- A maker's mark for the sloping front of a small sports robot, seen through a round window in the nose.
- Datum: the window's centre, on the outer skin. The wall is 3 mm thick and flat, and the window is 29.6 mm across.
- The mark fits from inside. Four M1.6 × 4 cap screws come through the wall from outside, on a pattern 32 mm across and 18 mm up the slope. Their heads seat 1.6 mm below the skin.
- Inside, the flat of the wall is 40 mm high along the slope and more than 100 mm wide.
- Balls and shoes hit the nose, so nothing may stand proud of the skin or be pushed in.
- 100 a year.

The mark goes in from behind. A back plate larger than the window keeps it from coming out, and the four screws keep it from being pushed in. The plate is 40 × 32 mm, which takes in the 32 × 18 mm screw pattern and stays inside the 40 mm flat.

A 29 mm disc on the plate fills the window with 0.3 mm of play all round. It is 2.5 mm high in a 3 mm wall, so its face lies 0.5 mm below the skin and offers no edge to a shoe.

The plate is 3 mm thick. The screws reach 2.6 mm into it, which is about seven turns of M1.6 thread, so no nuts are needed. That suits 6061 aluminium better than a plastic, where so fine a thread would strip. The badge is milled from flat bar, disc side first, then turned over and faced to thickness.

The model, in OpenSCAD:

```openscad
// Badge. x runs across the robot, y up the slope and z outward; z = 0 is the wall's inner face, 3 mm below the datum on the skin.

$fn = 96;
eps = 0.01;

badge_d = 29;
badge_h = 2.5;
badge_back = [40, 32];
badge_back_t = 3;
badge_screws = [32, 18];
corner_r = 4;
screw_d = 1.6;

module at_corners(size) {
    for (sx = [-1, 1], sy = [-1, 1])
        translate([sx * size.x / 2, sy * size.y / 2])
            children();
}

module badge() {
    translate([0, 0, -badge_back_t])
        linear_extrude(badge_back_t)
            difference() {
                offset(r = corner_r)
                    square([badge_back.x - 2 * corner_r, badge_back.y - 2 * corner_r], center = true);
                at_corners(badge_screws)
                    circle(d = screw_d);
            }
    translate([0, 0, -eps])
        cylinder(d = badge_d, h = badge_h + eps);
}

badge();
```
